- Carries one end of a gantry's cross beam on a base plate.
- Datum: beam's back face y = 0, y running backward; z = 0 on the base plate; x = 0 at the middle.
- Beam: 42 mm high from z 0. M4 threads at x ±15, z 6.5 and 35.5 lie behind a 2 mm lip, in bars 3 mm thick.
- The beam is bolted on last, from behind.
- Base plate: 6 mm thick, countersunk M5 holes at x ±27.75, y 10.5 and 39.5, screwed from below.
- Other screw heads stand on the plate from y 58.7 backward.
- Load: 209 N along y at z 21, if one side takes the whole drive force.
- Indoors, dusty. 600 a year.

The beam needs a flat face and a key must reach four screws behind it. That gives a front wall 6 mm thick between two cheeks of 13 mm, open at the back. A bar 6 x 4 mm ties the cheeks at the top, above the upper screws, so the way in stays clear.

The window is 44 mm wide, open back included, so that the four screws seat flat. Their 7 mm heads reach x 18.5, and the 3.2 mm radii in the window's front corners start at x 18.8. In a 41 mm window the radii would start at x 17.3 and stand 0.23 mm proud under the heads' edges.

The block is 70 mm wide and 43 mm high. Its foot is 55 mm deep, which clears the screw heads behind, and slopes in to 43 mm at the top. The drive force tips it with 209 x 21 = 4,390 N·mm. Over the 29 mm between the screw rows that is 151 N on two M5 screws.

It is milled from 6061, the window's corners half from below and half from above. The cheeks also have a 19 x 14 mm opening each, and the top has four M5 holes on 60 x 32 mm.

The model, in CadQuery:

```python
"""Riser. y runs back from the face that the beam is screwed to."""

import cadquery as cq

WIDTH = 42
SLOT_Y = 14.5
LEAD_IN = 0.4
RISER_FRONT = -19.5
RISER_W = 70
RISER_H = 43
RISER_WALL = 6
RISER_WINDOW = 44  # its corner radii start beyond the beam screws' heads
RISER_FEET = [(x, y) for x in (-27.75, 27.75) for y in (-9, 20)]
RISER_SCREW_X = 15
RISER_BACK = 43
RISER_KNEE = 28
RISER_CORNER = 4
BOTH = (-1, 1)
CLEAR = {3: 3.4, 4: 4.5, 5: 5.5}  # ISO 273


def rounded(width, height, radius):
    """A rectangle with rounded corners."""
    return cq.Sketch().rect(width, height).vertices().fillet(radius)


RISER_SCREWS = [(i * RISER_SCREW_X, WIDTH / 2 + k * SLOT_Y) for i in BOTH for k in BOTH]

part = (
    cq.Workplane("YZ")
    .polyline([(0, 0), (55, 0), (55, 5), (RISER_BACK, RISER_KNEE), (RISER_BACK, RISER_H), (0, RISER_H)])
    .close()
    .extrude(RISER_W / 2, both=True)
    .edges("|Z and <Y")
    .fillet(RISER_CORNER)
)
part = part.cut(
    cq.Workplane("YZ", origin=(0, 18, 26.5)).placeSketch(rounded(19, 14, 2.1)).extrude(RISER_W / 2 + 1, both=True)
)

# the rear corners, above the slope
corners = (
    cq.Workplane("XY", origin=(0, RISER_BACK, RISER_KNEE))
    .rect(RISER_W + 2, RISER_BACK)
    .extrude(RISER_H)
    .cut(
        cq.Workplane("XY", origin=(0, 0, RISER_KNEE))
        .placeSketch(rounded(RISER_W, 2 * RISER_BACK, RISER_CORNER))
        .extrude(RISER_H)
    )
)
part = part.cut(corners)

# the window between the cheeks
part = part.cut(
    cq.Workplane("XY", origin=(0, RISER_WALL + 13, 0)).placeSketch(rounded(RISER_WINDOW, 26, 3.2)).extrude(RISER_H)
)
# open behind, under the top bar
part = part.cut(cq.Workplane("XY", origin=(0, 45, 0)).rect(RISER_WINDOW, 50).extrude(RISER_H - 4))
part = part.cut(cq.Workplane("XY", origin=(0, 48, 0)).placeSketch(rounded(RISER_WINDOW, 20, 3.2)).extrude(RISER_H))

result = (
    part.copyWorkplane(cq.Workplane("XZ"))
    .pushPoints(RISER_SCREWS)
    .hole(CLEAR[4], RISER_WALL + 1)
    .copyWorkplane(cq.Workplane("XY", origin=(0, 0, RISER_H)))
    .pushPoints([(i * 30, y) for i in BOTH for y in (5.5, 37.5)])
    .cskHole(5, 5 + 2 * LEAD_IN, 90, depth=8)
    .copyWorkplane(cq.Workplane("XY"))
    .pushPoints([(x, y - RISER_FRONT) for x, y in RISER_FEET])
    .circle(5 / 2)
    .cutBlind(13)
)
```
